Please design the guard over a toy's propeller. The child should see the propeller turn and not easily get a finger in from the side. Four go on each toy, 800,000 a year, and one shape must serve all four corners.

Datum: the propeller's axis, at the level of the seat on the frame.

- The seat is a flat ring, 47.5 mm inside, with a rim 52.5 mm inside and 0.8 high round it.
- Two bosses for 2 mm tapping screws (heads 3.8 across) stand on a 22.4 mm radius, 165° apart, with their tops 1.6 above the seat. Two corners of the toy mirror the other two.
- The propeller sweeps a radius of 19.6. Its tips reach 14.5 above the seat and its hub 17; it can rise by 0.3.
- The toy's body leaves a round of 26.3 mm radius.

A hand leans on the top with 50 N, spread round it. The toy is dropped from 850 mm.

A basket of thin ribs shows the propeller and still carries a hand. It is moulded in ABS, with the tool halves meeting on a dome through the middle of the ribs.

The screws are 165° apart. Mirrored screw pairs have the same spacing, so turning the cage suits every corner.

With ribs at even steps of 15° and a lug in the place of one, the missing rib leaves a gap of 2 × 24.9 × sin 15° − 1.5 = 11.4 mm, against 5.0 between the other ribs, and a small child's finger goes in. So a rib stands 8° to each side of each lug, with 9 and 11 more spread evenly between these pairs, 24 in all. That leaves 2 × 24.9 × sin 8° − 1.5 = 5.4 mm over a lug, less than the 5.6 mm fingertip with which toys for children under three are tested. The other gaps stay at 5.0.

These ribs pass 22.4 × sin 8° − 0.75 = 2.37 mm from the screw's axis. The lugs are therefore only 4.2 mm wide at the screw, and widen toward the ring no faster than the ribs part. Seen from above, the ribs clear the lug by about 0.3 mm and the screw's head by about 0.5, so the upper tool half and the screw both come down between them.

Each rib takes 50 / 24 = 2.1 N, 11.7 mm inward of its foot. The top ring stops the tips from moving inward, which about halves the moment, to 12.2 N mm. With 1.5 mm of width and 1.7 of depth that is 29 MPa, under the 40 or so of ABS. A load on one rib alone is the weak case.

The ribs rise almost upright and then bend over at a 10.5 mm radius, which keeps them about 1.4 mm off the blade tips at their highest. Small blends round the corners at the top ring. The lugs are 1.4 mm thick.

CAD program (build123d, mm):

```python
"""Cage. z is counted from the floor under the toy, so the seat on the frame is at z = 28."""

import math
from build123d import *

DRAFT = 1
CLEAR_D = 2.3
CAGE_Z, CAGE_RING_H, CAGE_R, CAGE_BORE_R = 28, 3.2, 26.1, 24.9
CAGE_TOP_R, CAGE_TOP_Z, CAGE_TOP_D = 13.2, 47, 1.9
RIB_D, RIB_LEAN, RIB_BEND = 1.5, 4, 10.5
RIB_DEPTH = 1.7  # a rib is deeper than it is wide, to bear a leaning hand
LUG_ANGLES, LUG_CIRCLE_R, LUG_R, LUG_Z, LUG_TOP = (0, 165), 22.4, 2.1, 29.6, 31
RIB_ASIDE, RIB_STEPS = 8, (10, 12)  # a rib this far to each side of a lug keeps fingers out; even steps lead on to the next lug's pair
RIB_ANGLES = [a + RIB_ASIDE + (b - a - 2 * RIB_ASIDE) * k / steps
              for a, b, steps in zip(LUG_ANGLES, (LUG_ANGLES[1], 360), RIB_STEPS) for k in range(steps + 1)]
RIB_BLEND, RIB_BLEND_T = [(13.4, 1.45), (13.9, 1.45), (14.25, 0.85), (15, 0.55)], 0.9  # rounds the corners between a rib and the top ring
MARK_ANGLES, MARK_D, MARK_TOP, MARK_DIMPLE = (RIB_ANGLES[6], RIB_ANGLES[18]), 2.2, 48.05, (1.3, 0.15)  # over two opposite ribs


def polar(r, angle, about=(0, 0)):
    return (about[0] + r * math.cos(math.radians(angle)), about[1] + r * math.sin(math.radians(angle)))


def slope(angle):
    return math.tan(math.radians(angle))


def mitre(before, point, after):
    """The way that a corner moves when both its sides move one unit to the left."""
    a, b = (Vector(point) - Vector(before)).normalized(), (Vector(after) - Vector(point)).normalized()
    return Vector(-a.Y - b.Y, a.X + b.X) / (1 + a.dot(b))


def outline(points, inset=0.0, z=0.0, arcs=()):
    """A closed outline moved inward; the points numbered in arcs are the middles of arcs."""
    ring = list(zip(points[-1:] + points[:-1], points, points[1:] + points[:1]))
    way = math.copysign(1, sum(p[0] * q[1] - p[1] * q[0] for _, p, q in ring))
    moved = [Vector(*p, z) + mitre(o, p, q) * inset * way for o, p, q in ring]
    edges = []
    for k, point in enumerate(moved):
        after = (k + 1) % len(moved)
        if k in arcs:
            edges.append(Edge.make_three_point_arc(moved[k - 1], point, moved[after]))
        elif after not in arcs:
            edges.append(Edge.make_line(point, moved[after]))
    return Wire(edges)


def drafted(points, z0, z1, inset=0.0, draft=DRAFT, arcs=()):
    """A prism that narrows from z0 toward z1."""
    return Solid.make_loft([outline(points, inset, z0, arcs), outline(points, inset + abs(z1 - z0) * slope(draft), z1, arcs)], ruled=True)


def post(at, r, z0, z1, draft=DRAFT):
    """A round boss or hole of radius r at z0, which narrows toward z1."""
    base = Plane((*at, z0), x_dir=(1, 0, 0), z_dir=(0, 0, z1 - z0))
    height = abs(z1 - z0)
    return Solid.make_cone(r, r - height * slope(draft), height, base) if draft else Solid.make_cylinder(r, height, base)


def bore(at, d, z0, z1):
    return post(at, d / 2, z0, z1, 0)


def turned(profile):
    """A solid of revolution about z from (radius, z) corners."""
    with BuildPart() as part:
        with BuildSketch(Plane.XZ):
            with BuildLine():
                Polyline(*profile, close=True)
            make_face()
        revolve(axis=Axis.Z)
    return part.part


def rib_path():
    """The centre line of a rib in the xz plane: nearly upright from the base ring, then an arc to the top ring."""
    lean = math.radians(RIB_LEAN)
    up, inward = Vector(-math.sin(lean), 0, math.cos(lean)), Vector(-math.cos(lean), 0, -math.sin(lean))
    foot, top = Vector(CAGE_BORE_R, 0, CAGE_Z), Vector(CAGE_TOP_R, 0, CAGE_TOP_Z)
    rest = top - foot - inward * RIB_BEND
    knee = foot + up * (rest.dot(up) - math.sqrt(RIB_BEND ** 2 - rest.dot(inward) ** 2))
    return [Edge.make_line(foot - up, knee), Edge.make_tangent_arc(knee, up, top)]


def lug_outline():
    """A lug widens toward the ring no faster than the ribs beside it part, which leaves room for the tool's steel."""
    return [(CAGE_BORE_R + 0.5, LUG_R + 0.4), (LUG_CIRCLE_R, LUG_R), (LUG_CIRCLE_R - LUG_R, 0), (LUG_CIRCLE_R, -LUG_R), (CAGE_BORE_R + 0.5, -LUG_R - 0.4)]


ring_top = CAGE_Z + CAGE_RING_H
with BuildPart() as rib:
    path = Wire(rib_path())
    with BuildSketch(Plane(path @ 0, x_dir=Vector(0, 1, 0).cross(path % 0), z_dir=path % 0)):
        Ellipse(RIB_DEPTH / 2, RIB_D / 2)
    sweep(path=path)
    split(bisect_by=Plane.XY.offset(CAGE_Z))
corners = [*RIB_BLEND, *[(x, -y) for x, y in reversed(RIB_BLEND)]]
blend = drafted(corners, CAGE_TOP_Z - RIB_BLEND_T / 2, CAGE_TOP_Z + RIB_BLEND_T / 2, draft=0, arcs=(2, 5))
with BuildPart() as part:
    add(turned([(CAGE_BORE_R, CAGE_Z), (CAGE_R, CAGE_Z), (CAGE_R - 0.05, ring_top - 0.3), (CAGE_R - 0.35, ring_top),
                (CAGE_BORE_R - CAGE_RING_H * slope(RIB_LEAN), ring_top)]).rotate(Axis.Z, sum(RIB_ANGLES[:2]) / 2))  # the seam lies between two ribs
    with Locations((0, 0, CAGE_TOP_Z)):
        Torus(CAGE_TOP_R, CAGE_TOP_D / 2)
    for feature in (rib.part, blend):
        add([feature.rotate(Axis.Z, angle) for angle in RIB_ANGLES])
    add([post(polar(CAGE_TOP_R, angle), MARK_D / 2, CAGE_TOP_Z - 0.2, MARK_TOP, 3) for angle in MARK_ANGLES])
    add([bore(polar(CAGE_TOP_R, angle), MARK_DIMPLE[0], MARK_TOP, MARK_TOP - MARK_DIMPLE[1]) for angle in MARK_ANGLES], mode=Mode.SUBTRACT)
    for angle in LUG_ANGLES:
        add(drafted(lug_outline(), LUG_Z, LUG_TOP, draft=0, arcs=(2,)).rotate(Axis.Z, angle))
        add(bore(polar(LUG_CIRCLE_R, angle), CLEAR_D, CAGE_Z, ring_top), mode=Mode.SUBTRACT)

result = part.part
```
